Please design the pivot of a friction joint that sets the tilt of a microscope. From the outer face of a fixed steel cheek, taken as zero, the stack is:

- cheek, 0 to 7.5 mm, bore 12 mm
- friction lining, 1.5 mm, bore 12.1 mm
- swinging aluminium lug, 9 mm, bore 12 mm
- second lining, 1.5 mm
- loose pressure plate, 4 mm, bore 8.3 mm
- clamp lever with an M8 thread, 13 mm deep

The lever is tightened with 5 N m, which pulls with about 3,100 N. The pivot must not turn with it, and the plate must always reach the lining, also when that has worn. The lug swings on the pivot under about 60 N. We build 3,000 joints a year.

The stack needs a bearing for the lug and a clean pull on the plate, so this is a shouldered bolt, turned from 42CrMo4 and blackened. Its 25 mm head bears on the cheek.

The first 6.5 mm of shank is knurled to 12.08 mm in diameter and presses into the cheek's 12 mm bore, which keeps the bolt from turning with the lever. The shank then drops to 11.95 mm, on which the lug swings.

The plate begins 19.5 mm from the cheek's face. The shoulder ends at 18.7 mm, so 0.8 mm is left for tolerance and wear before the plate could land on steel instead of the lining.

Behind the shoulder, a relief 6 mm in diameter and 2 mm long lets the M8 thread run out. This is the weakest section: 3,100 N / 28 mm² = 110 MPa, low for this steel. The bolt ends at 34 mm, which puts about 10 mm of thread in the lever.

The part in OpenSCAD (millimetres):

```openscad
// Tilt bolt.

$fn = 96;

KNURL = 0.08;  // a knurled seat is so much larger than its hole
LUG_Y = [-3, 6];
PIVOT_D = 12;
LINING_T = 1.5;
LAP_Y = LUG_Y[0] - LINING_T;
TILT_PLATE_Y = LUG_Y[1] + LINING_T;
KNUCKLE_FLAT = 12;
TAKE_UP = 0.8;  // the bolt's shoulder centres the far lining, and ends so far short of the plate
BOLT_PRESS = KNUCKLE_FLAT + LAP_Y - 0.5;
BOLT_RUN = KNUCKLE_FLAT + TILT_PLATE_Y - TAKE_UP;
BOLT_L = 34;
TILT_BOLT = [
    [23, -10], [25, -9], [25, 0],
    [PIVOT_D + KNURL, 0], [PIVOT_D + KNURL, BOLT_PRESS - 0.5],
    [PIVOT_D - 0.05, BOLT_PRESS], [PIVOT_D - 0.05, BOLT_RUN - 0.2],
    [PIVOT_D - 0.4, BOLT_RUN], [6, BOLT_RUN], [6, BOLT_RUN + 2],
    [8, BOLT_RUN + 2], [8, BOLT_L - 1], [6, BOLT_L]
];

inside = [[0, BOLT_L], [0, TILT_BOLT[0][1]]];

rotate_extrude()
    polygon([for (p = concat(TILT_BOLT, inside)) [p[0] / 2, p[1]]]);
```
